- Closes the cell bay under a toy robot and carries the cell's plus contact.
- Datum: the upright cell's axis, and the floor's underside at z = 0; y runs back. Sizes in mm.
- Opening in the 1.2 thick floor: 12.2 wide, y = −12.7 to 6.4.
- The AAA cell stands plus end down at z = 2.7, pressed by 4.75 N. Its nub is at most 3.8 across. A reversed cell must not make contact.
- Contact strip, 0.3 thick, top at z = 2.7, holes of 1.4 at x = ±3.3. Its leaves push the door down with another 2 N.
- Threaded plate, M1.6 × 0.35, underside at z = 4.4, at y = −9.9.
- Screw: M1.6 × 5, head 3.2 across, waist 1.1, last 1.9 threaded. It must stay in the door.
- The door must stay shut before the screw is in.
- 200,000 a year; opened by parents.

Nearly 7 N pushes this door open while someone looks for the screwdriver, so it has to hold itself first. A hook 5 mm wide goes over the floor at the back, and two fingers snap over it at the front. Slits free each finger over 8.5 mm. At 1.1 mm thick it bends 0.35 mm, a strain of about 1.5 × 1.1 × 0.35 / 7² = 1.2%, which ABS takes.

The screw draws a small tower up against the threaded plate, so tightening it can't bow the door. Its waist slides in a tapped keeper 1 mm thick. Above the keeper lies a pocket of 2.1 mm, more than the 1.9 mm of thread, so the screw comes free of the plate and still can't fall out.

Two pegs are heat-staked over the contact strip. Their heads stand 0.6 mm above it and 4.7 mm apart: the nub passes between them, but a flat cell end is held off. The door is moulded in ABS.

The model, in CadQuery:

```python
"""Battery door, drawn where it lies in the robot: the cell's axis is at y = 5.5 and the floor's underside at z = 6.3."""

import math
import cadquery as cq

LEFT, RIGHT = 1, -1  # along x, as the robot sees it

draft = 0.7
case_wall = 1.2
keel_z = 6.3
cell_y = 5.5
cell_z = keel_z + 2.7
strip_t = 0.3
door_half = 6
door_y = (-7.1, 11.8)
door_screw_y = -4.4
door_peg_x = 3.3
door_peg_d = 1.3
door_screw_d = 1.6
door_seat = keel_z + 1.3
keeper_t = 1
nut_z = 10.7
snap_length, snap_t, snap_height, snap_barb = 8.5, 1.1, 2.4, 0.45  # the door's two fingers


def post(x, y, zs, r):
    """A round upright post or pin between two heights."""
    return cq.Workplane("XY", origin=(x, y, zs[0])).circle(r).extrude(zs[1] - zs[0])


def boss(x, y, tip_z, root_z, d):
    """A boss, d across at its tip and wider by the draft at its root."""
    height = tip_z - root_z
    root_r = d / 2 + height * math.tan(math.radians(draft))
    return cq.Workplane(obj=cq.Solid.makeCone(root_r, d / 2, height, cq.Vector(x, y, root_z)))


def block(xs, ys, zs):
    size = [max(s) - min(s) for s in (xs, ys, zs)]
    return cq.Workplane("XY", origin=(min(xs), min(ys), min(zs))).box(*size, centered=False)


strip_z = cell_z - strip_t
stake_head = (1.9, 0.6)


def snap_barb_at(side):
    """It lies over the chassis' floor, and keeps the door shut against its springs until the screw is in."""
    z = keel_z + case_wall + 0.05
    section = [(door_half - 0.5, z), (door_half, z), (door_half + snap_barb, z + snap_barb), (door_half, keel_z + snap_height), (door_half - 0.5, keel_z + snap_height)]
    return (
        cq.Workplane("XZ", origin=(0, door_y[0] + 0.7, 0))
        .polyline([(side * x, z) for x, z in section])
        .close()
        .extrude(-1.6)
    )


slit_x = door_half - snap_t - 0.5
slits = (  # they free the fingers
    cq.Workplane("XY", origin=(0, 0, keel_z))
    .pushPoints([(side * slit_x, door_y[0]) for side in (LEFT, RIGHT)])
    .slot2D(2 * snap_length, 1, 90)
    .extrude(case_wall)
)
door = (
    block((-door_half, door_half), door_y, (keel_z, keel_z + case_wall))
    .edges("|Z")
    .fillet(0.6)
    .cut(slits)
)
for side in (LEFT, RIGHT):
    door = door.union(block((side * (door_half - snap_t), side * door_half), (door_y[0] + 0.6, door_y[0] + snap_length + 1), (keel_z + 0.5, keel_z + snap_height)))
    door = door.union(snap_barb_at(side))

door = (
    door.union(post(0, door_screw_y, (keel_z + 0.5, door_seat + keeper_t), door_screw_y - door_y[0] - 0.1))
    .union(boss(0, door_screw_y, nut_z, door_seat, 3.8))  # the screw draws this tower against the nut plate
    .union(block((-0.6, 0.6), (door_screw_y, cell_y), (keel_z + 0.5, strip_z)))
    .union(block((-door_peg_x - 1.2, door_peg_x + 1.2), (cell_y - 0.9, cell_y + 0.9), (keel_z + 0.5, strip_z)))
    .union(block((-2.5, 2.5), (door_y[1] - 1.2, door_y[1] + 1.3), (keel_z + case_wall + 0.1, keel_z + case_wall + 1.2)))  # hook
    .union(block((-2.5, 2.5), (door_y[1] - 1.2, door_y[1]), (keel_z + 0.5, keel_z + case_wall + 1.2)))
)
for side in (LEFT, RIGHT):  # staked pegs hold the strip, and keep a reversed cell off it
    door = door.union(post(side * door_peg_x, cell_y, (strip_z - 0.5, cell_z), door_peg_d / 2))
    door = door.union(post(side * door_peg_x, cell_y, (cell_z, cell_z + stake_head[1]), stake_head[0] / 2))

door = (
    door.cut(post(0, door_screw_y, (keel_z - 1, door_seat), 1.7))
    .cut(post(0, door_screw_y, (keel_z, nut_z), door_screw_d / 2))  # the keeper, tapped so that the thread passes it only when pulled and turned
    .cut(post(0, door_screw_y, (door_seat + keeper_t, nut_z + 1), door_screw_d / 2 + 0.1))  # the screw's thread draws back into this pocket
)

result = door
```
